A boot scraper mat has a floor of parallel cross-members at 56 mm pitch; this is the inner one, 90,000 a year. Datum: middle of its underside, x along it, y across.

- Three rails cross its top at x = 0 and ±170.5. It ends flush with the outer ones, at x = ±180.
- Screws, 3.5 x 35 countersunk with 7 mm heads, rise into the rails at x = 0 and ±169, y = ±7. At least 18 mm must enter the rail.
- Brush tufts fill two fields centred on x = ±85.25: nine columns at 12.5 mm, three rows at 11 mm. Each needs a hole 5 mm across and 8 deep, with staple legs going 4 mm further.
- Rubber strips support it at x = 0 and ±166.
- Stones of 15 mm must fall between neighbours.
- One heel puts 1,000 N on a field's middle, wet or dry; proof load 1,500 N, dry.

The heel load settles the section. Between supports 166 mm apart it gives 1,000 x 166 / 4 = 41.5 Nm, at a place where three tuft holes cut the top.

I choose beech, 36 x 15 mm, with the grain lengthwise. Through the holes I is about 7,600 mm4, so the top edge sees 46 MPa, and 70 MPa at proof load. Dry beech bears about 110 MPa; soaked, perhaps 60, which is a thin margin.

The 15 mm also leaves 7 mm under each hole: 4 for the staple legs and 3 to spare. The 36 mm width keeps 4.5 mm of wood outside the outer rows and leaves 20 mm gaps for stones.

It is cut from planed strip, its long edges eased to R1, then drilled from above for tufts and from below for screws. The screw holes are 3.8 mm with a 7.4 mm, 90 degree countersink, so the heads sit just below the surface. Both ends are alike, so it can't be fitted the wrong way round. Stain and lacquer finish it.

The part in FreeCAD (millimetres):

```python
"""Slat."""

import FreeCAD as App
import Part
from FreeCAD import Vector


def spaced(count, pitch, middle=0):
    return [middle + (i - (count - 1) / 2) * pitch for i in range(count)]


WIDTH, DEPTH = 360, 260
EDGE_R = 1  # eased edges of the wood
SLATS, SLAT_W, SLAT_T = 5, 36, 15
SLAT_PITCH = (DEPTH - SLAT_W) / (SLATS - 1)
RAIL_T = 19
RAIL_PITCH = (WIDTH - RAIL_T) / 2
TUFT_D = 5
SOLE_COLUMNS, SOLE_PITCH, SOLE_ROW_PITCH = 9, 12.5, 11
LOW_PITCH = SLAT_PITCH / 4
ROWS = 3
SOLE_DEPTH = 8
CLEAR_D = 3.8
SINK_D = 7.4
SCREW_PAIR = spaced(2, LOW_PITCH)  # two screws at each crossing of an inner slat keep the grid square
SCREW_INSET = 1.5  # an outer rail's screws stand toward the bay, away from the slats' end grain
RAIL_X = spaced(3, RAIL_PITCH)
BAY_X = spaced(2, RAIL_PITCH)
SOLE_X, SOLE_Y = spaced(SOLE_COLUMNS, SOLE_PITCH), spaced(ROWS, SOLE_ROW_PITCH)
SCREW_X = spaced(len(RAIL_X), RAIL_PITCH - SCREW_INSET)
SOLE_HOLES = [(bay + x, y) for bay in BAY_X for x in SOLE_X for y in SOLE_Y]
screws = SCREW_PAIR

bar = Part.makeBox(WIDTH, SLAT_W, SLAT_T, Vector(-WIDTH / 2, -SLAT_W / 2, 0))
bar = bar.makeFillet(EDGE_R, [e for e in bar.Edges if e.BoundBox.XLength > WIDTH / 2])

holes = [
    Part.makeCylinder(TUFT_D / 2, SOLE_DEPTH, Vector(x, y, SLAT_T - SOLE_DEPTH))
    for x, y in SOLE_HOLES
]
sinks = []
for x in SCREW_X:
    for y in screws:
        holes.append(Part.makeCylinder(CLEAR_D / 2, SLAT_T, Vector(x, y, 0)))
        sinks.append(Part.makeCone(SINK_D / 2, 0, SINK_D / 2, Vector(x, y, 0)))  # 90 degrees

bar = bar.cut(holes).cut(sinks)

result = bar
Part.show(result)
```
